An aileron hangs on four pin hinges behind a wing made of foam and thin skin. Foam alone won't hold the pins. Design the piece that closes the wing ahead of the aileron and anchors them.

- Hinge pins: shank 2.5 mm, 12 mm long, pointing forward from the hinge line at 690, 845, 985 and 1,120 mm from the wing's root.
- Hinge knuckles: 3.6 mm in diameter, centred on the hinge line, which runs midway between the skins.
- Skins: inner faces 15.6 mm apart at 646 mm and 13.4 mm at 1,164 mm, measured 2.2 mm ahead of the hinge line. The wing gets thicker further forward.
- The foam's cut-out starts at 639 mm with a 6.5 mm corner radius. The tip piece starts at 1,164 mm.
- A jammed aileron puts up to 30 N along one pin.

Yearly need: 400, two for each aircraft.

The pins need something stiffer than foam over the aileron's length. A strip of 3 mm plywood, cut by laser, gives them a glued seat and closes the foam.

It has four holes of 2.6 mm, which leave 0.05 mm of glue round each shank. In the wood a shank has π × 2.5 × 3 = 24 mm² of bond, so 30 N gives 1.3 MPa even before the foam behind helps.

The rear face stands 2.2 mm ahead of the hinge line, 0.4 mm clear of the knuckles. A laser cuts square edges, so the height is taken at this face, where the wing is thinner: 15.0 mm falling to 12.8 mm. About 0.3 mm remains at each skin for thickened epoxy.

The strip starts at 646.5 mm, just past the rounded corner in the foam, and ends short of the tip piece. That makes it 517 mm long. Turned over, it fits the other wing.

CAD program (build123d, mm):

```python
"""Rear spar, as it lies in the left wing.

The origin is on the axis of the hinge pin at 690 mm from the root, halfway through the plywood; x runs along the hinge line to the tip, y up, z forward.
"""

import math
from build123d import *

GLUE = 0.1
PLY = 3
SPAN = 2600
ROOT_X = 116
PANEL = SPAN / 2 - ROOT_X
ROOT_CHORD, TIP_CHORD, SWEEP = 260, 185, 40
CAMBER, CAMBER_AT, THICKNESS = 0.03, 0.4, 0.13  # NACA 3413
RIB_OUT = -0.15
TIP_CAP, TIP_SPIGOT = 14, 6
TIP_X = PANEL - TIP_CAP
CORE_X = (3 * PLY + GLUE, TIP_X - TIP_SPIGOT - GLUE)
ROUTER_R = 6.5
AILERON_X = 640
AILERON_AT = 0.75
AILERON_HINGES = (690, 845, 985, 1120)
SHANK_HOLE = 2.6
SPAR_GAP = 2.2  # rear spar to the hinge line


def half_thickness(u):
    """NACA four-digit thickness at chord fraction u, for a section as thick as it is long."""
    return 5 * (0.2969 * math.sqrt(u) - 0.126 * u - 0.3516 * u ** 2 + 0.2843 * u ** 3 - 0.1036 * u ** 4)


def wing_chord(x):
    return ROOT_CHORD + (TIP_CHORD - ROOT_CHORD) * x / PANEL


def wing_point(x, u, side, out=0.0):
    """A point of the core's upper (1) or lower (-1) face or its camber line (0), moved out square to the face."""
    def on(u):
        camber = CAMBER * (1 - ((u - CAMBER_AT) / (CAMBER_AT if u < CAMBER_AT else 1 - CAMBER_AT)) ** 2)
        return Vector(x, SWEEP * x / PANEL + u * wing_chord(x), (camber + side * THICKNESS * half_thickness(u)) * wing_chord(x))
    way = (on(u + 1e-6) - on(u)).normalized()
    return on(u) + (Vector(0, -way.Z, way.Y) * side if u else Vector(0, -1, 0)) * out


def hinge_place(point, at, x):
    """On the hinge line at span station x: x along the line, y aft, z up."""
    way = (point(1, at, 0) - point(0, at, 0)).normalized()
    return Plane(point(x, at, 0), x_dir=way, z_dir=way.cross(Vector(0, 1, 0))).location


def seen_in(plane, shape):
    """A face or point that lies in a plane, in that plane's own x and y."""
    local = plane.to_local_coords(shape)
    return (local.X, local.Y) if isinstance(local, Vector) else local


def holes(d, *spots):
    with Locations(*spots):
        Circle(d / 2, mode=Mode.SUBTRACT)


AILERON_PLACES = [hinge_place(wing_point, AILERON_AT, x) for x in AILERON_HINGES]
FORWARD = Rot(90, 0, 0)
REAR_SPAR_PLANE = Plane(AILERON_PLACES[0] * Pos(0, -SPAR_GAP - PLY / 2, 0) * FORWARD)

ends = (AILERON_X + ROUTER_R, CORE_X[1] - GLUE)
with BuildPart() as spar:
    with BuildSketch():
        Polygon(*[seen_in(REAR_SPAR_PLANE, wing_point(x, AILERON_AT - SPAR_GAP / wing_chord(x), side, RIB_OUT)) for x, side in zip(ends + ends[::-1], (-1, -1, 1, 1))], align=None)
        holes(SHANK_HOLE, *[seen_in(REAR_SPAR_PLANE, place.position) for place in AILERON_PLACES])
    extrude(amount=PLY / 2, both=True)

result = spar.part
```
